This part closes a computer's rear-panel opening behind a PCIe card and ties the card to the chassis. Datum: x inward from the part's outer face, y from its front edge, z up from its tip in the chassis slit.

- Chassis (PCIe CEM, full height): opening for a part 18.42 mm wide; slit for a tongue 10.2 mm wide; top seat at z 120.02; one screw at x −5.08, y 18.42.
- Circuit board, 1.57 mm thick: back face at y 17.15, near edge at x 5.1.
- Two M3 × 4 screws pass through the board from the front at x 8.3, z 24.96 and 64.96. At 0.5 N m each pulls about 830 N.
- Over the board's area, nothing may stand more than 2.67 mm behind it.
- The slot takes pushes along the card.
- It must ground the board to the chassis.
- Indoor air, 35 °C.
- 20,000 a year.

The M3 threads decide the detail. In 0.86 mm DC01 sheet a plain tapped hole has 1.7 turns: 830 N / (π × 3 × 0.86 × 0.6) = 170 MPa, above the steel's yield in shear, about 160 MPa at most. Each hole is therefore drawn into a collar, 1.86 mm long in all, with 3.7 turns and 79 MPa. It stays inside the 2.67 mm behind the board.

The collars sit in two tabs, 7.4 mm wide, whose faces meet the board at y 17.15. The tabs grow from a 4.9 mm lip bent along the rear edge, which also stiffens the flat plate. Reliefs 1 mm wide at the lip's ends let its bend stop without tearing the sheet.

At 20,000 a year a progressive die pays: it pierces, draws, taps, notches and bends one strip. That asks for one thickness and 0.8 mm inside bends. Nickel plating resists rust and keeps the contact with the board and chassis conductive.

The model, in FreeCAD:

```python
"""Bracket."""

import FreeCAD as App
import Part
from FreeCAD import Vector
from math import cos, radians, sin, tan

KEY_X = 57.15
SCREW_X, SCREW_Y, SCREW_PITCH = 6.4, 9.8, 40  # bracket screws
SCREW_HOLES = [(SCREW_X, SCREW_Y + i * SCREW_PITCH) for i in (0, 1)]
M3 = 3
SHEET, BEND_R, CORNER_R = 0.86, 0.8, 1
BRACKET_L, BRACKET_W = 120.02, 18.42
TONGUE_W, TONGUE_L, TIP_L, TIP_ANGLE = 10.2, 7.27, 5.07, 5
SHOULDER = (BRACKET_W - TONGUE_W) / 2
HANG_D, HANG_Z = 4.8, 13
FLANGE_L, FLANGE_FRONT, FLANGE_BACK = 11.43, 2.54, 21.59
FRONT_STEP, BACK_STEP = BRACKET_L - 7.6, BRACKET_L - 4
SCREW_SLOT_X, SCREW_SLOT_W = 5.08, 4.42  # for the chassis screw, 6-32 or M3
NOTCH_FRONT, NOTCH_BACK, NOTCH_X = 10.92, 13.97, 7.24
TAB_Y = 17.15  # the face that the board lies on
BRACKET_X = KEY_X - 59.05  # outer face to key, PCIe CEM
CARD_Z = BRACKET_L - 104.86  # flange to the fingers' edge, PCIe CEM
TAB_W, TAB_X, COLLAR_H = 7.4, SCREW_X - BRACKET_X, 1  # drawn collars with 3.7 turns of thread
TAB_ZS = [CARD_Z + y for x, y in SCREW_HOLES]
LIP_L, LIP_BOTTOM, LIP_TOP = 4.9, TAB_ZS[0] - TAB_W / 2, 111  # stiffening lip
RELIEF_W = 1  # bend reliefs at the lip's ends
RELIEF_Y = TAB_Y - BEND_R - RELIEF_W / 2
PLATE_FRONT = [(SHOULDER, TONGUE_L), (0, TONGUE_L + SHOULDER), (0, FRONT_STEP - FLANGE_FRONT), (FLANGE_FRONT, FRONT_STEP)]
PLATE_BACK = [(FLANGE_BACK, BACK_STEP), (BRACKET_W, BACK_STEP - FLANGE_BACK + BRACKET_W),
              (BRACKET_W, TONGUE_L + SHOULDER), (BRACKET_W - SHOULDER, TONGUE_L)]
OUTER_R = BEND_R + SHEET


def outline(start, *steps):
    """Face inside a closed path of points, where a pair (via, end) makes an arc."""
    edges, here = [], start
    for step in (*steps, start):
        if isinstance(step, tuple):
            via, end = step
            edges.append(Part.Arc(here, via, end).toShape())
        else:
            end = step
            edges.append(Part.LineSegment(here, end).toShape())
        here = end
    return Part.Face(Part.Wire(edges))


def slot(a, b, width, depth):
    """Slot with its ends centred on a and b, extruded along the vector depth."""
    along = (b - a).normalize() * (width / 2)
    side = depth.cross(b - a).normalize() * (width / 2)
    return outline(b + side, (b + along, b - side), a - side, (a - along, a + side)).extrude(depth)


def rear_lip():
    """The bracket's bent rear edge, with two tabs and their tapped collars."""
    depth = Vector(0, FLANGE_BACK, 0)
    side = Part.makeBox(LIP_L, FLANGE_BACK, LIP_TOP - LIP_BOTTOM, Vector(0, 0, LIP_BOTTOM))
    for z in TAB_ZS:
        side = side.fuse(slot(Vector(-TAB_X, 0, z), Vector(TAB_X, 0, z), TAB_W, depth))
    side = side.removeSplitter()
    side = side.makeFillet(CORNER_R, [e for e in side.Edges if e.BoundBox.YLength > SHEET
                                      and abs(e.CenterOfMass.x - LIP_L) < 0.01])

    bend_y, diagonal = TAB_Y - BEND_R, sin(radians(45))
    sheet = outline(
        Vector(TAB_X + TAB_W, TAB_Y, 0),
        Vector(OUTER_R, TAB_Y, 0),
        (Vector(OUTER_R - BEND_R * diagonal, bend_y + BEND_R * diagonal, 0), Vector(SHEET, bend_y, 0)),
        Vector(SHEET, RELIEF_Y, 0),
        Vector(0, RELIEF_Y, 0),
        Vector(0, bend_y, 0),
        (Vector(OUTER_R - OUTER_R * diagonal, bend_y + OUTER_R * diagonal, 0), Vector(OUTER_R, TAB_Y + SHEET, 0)),
        Vector(TAB_X + TAB_W, TAB_Y + SHEET, 0),
    ).extrude(Vector(0, 0, LIP_TOP))

    lip = sheet.common(side)
    for z in TAB_ZS:
        screw = Vector(TAB_X, TAB_Y, z), Vector(0, 1, 0)
        collar = Part.makeCylinder((M3 + SHEET) / 2, SHEET + COLLAR_H, *screw)
        hole = Part.makeCylinder(M3 / 2, SHEET + COLLAR_H, *screw)
        lip = lip.fuse(collar).cut(hole)
    return lip.removeSplitter()


def on_bend(z, radius, angle):
    """Point at an angle on a bend of the plate that is centred at height z."""
    return Vector(radius * cos(angle) - BEND_R, 0, z + radius * sin(angle))


tip, over, lip = radians(TIP_ANGLE), BRACKET_L + 2 * SHEET, rear_lip()
tip_x, tip_z = -TIP_L * sin(tip), TIP_L * (1 - cos(tip))
bend_z = TIP_L + BEND_R * tan(tip / 2)  # the tip's bend ends here
flange_z = BRACKET_L - BEND_R  # the flange's bend starts here

# tongue's tip, plate and flange
sheet = outline(
    Vector(tip_x, 0, tip_z),
    on_bend(bend_z, BEND_R, -tip),
    (on_bend(bend_z, BEND_R, -tip / 2), Vector(0, 0, bend_z)),
    Vector(0, 0, flange_z),
    (on_bend(flange_z, BEND_R, radians(45)), Vector(-BEND_R, 0, BRACKET_L)),
    Vector(-FLANGE_L, 0, BRACKET_L),
    Vector(-FLANGE_L, 0, BRACKET_L + SHEET),
    Vector(-BEND_R, 0, BRACKET_L + SHEET),
    (on_bend(flange_z, OUTER_R, radians(45)), Vector(SHEET, 0, flange_z)),
    Vector(SHEET, 0, bend_z),
    (on_bend(bend_z, OUTER_R, -tip / 2), on_bend(bend_z, OUTER_R, -tip)),
    Vector(tip_x + SHEET * cos(tip), 0, tip_z - SHEET * sin(tip)),
).extrude(Vector(0, FLANGE_BACK, 0))

across = Vector(2 * FLANGE_L, 0, 0)
points = [(SHOULDER, -SHEET), *PLATE_FRONT, (FLANGE_FRONT, over), (FLANGE_BACK, over), *PLATE_BACK,
          (BRACKET_W - SHOULDER, -SHEET)]
front = outline(*[Vector(-FLANGE_L, y, z) for y, z in points]).extrude(across)
front = front.makeFillet(CORNER_R, [e for e in front.Edges if e.BoundBox.XLength > FLANGE_L
                                    and 0 < e.CenterOfMass.z < BRACKET_L])
for z in (LIP_BOTTOM - RELIEF_W / 2, LIP_TOP + RELIEF_W / 2):
    front = front.cut(slot(Vector(-FLANGE_L, TAB_Y - BEND_R, z), Vector(-FLANGE_L, FLANGE_BACK, z), RELIEF_W, across))
front = front.cut(Part.makeBox(2 * FLANGE_L, BRACKET_W, LIP_TOP - LIP_BOTTOM,
                               Vector(-FLANGE_L, TAB_Y - BEND_R, LIP_BOTTOM)))  # the lip's bend starts here
front = front.cut(Part.makeCylinder(HANG_D / 2, 2 * FLANGE_L, Vector(-FLANGE_L, BRACKET_W / 2, HANG_Z), Vector(1, 0, 0)))

screw_slot = slot(Vector(-SCREW_SLOT_X, BRACKET_W, BRACKET_L), Vector(-SCREW_SLOT_X, 2 * FLANGE_BACK - BRACKET_W, BRACKET_L),
                  SCREW_SLOT_W, Vector(0, 0, SHEET))
notch = Part.makeBox(2 * (FLANGE_L - NOTCH_X), NOTCH_BACK - NOTCH_FRONT, SHEET,
                     Vector(NOTCH_X - 2 * FLANGE_L, NOTCH_FRONT, BRACKET_L))
notch = notch.makeFillet(CORNER_R / 2, [e for e in notch.Edges if e.BoundBox.ZLength > SHEET / 2])

bracket = sheet.common(front).cut(screw_slot).cut(notch).removeSplitter()
flange_corners = [e for e in bracket.Edges if abs(e.CenterOfMass.x + FLANGE_L) < 0.01
                  and min(abs(e.CenterOfMass.y - y) for y in (FLANGE_FRONT, FLANGE_BACK)) < 0.01]
bracket = bracket.makeFillet(CORNER_R, flange_corners)
tip_corners = [e for e in bracket.Edges if e.CenterOfMass.z < SHEET and abs(e.Length - SHEET) < 0.01]
bracket = bracket.makeFillet(CORNER_R, tip_corners)

result = bracket.fuse(lip).removeSplitter()
Part.show(result)
```
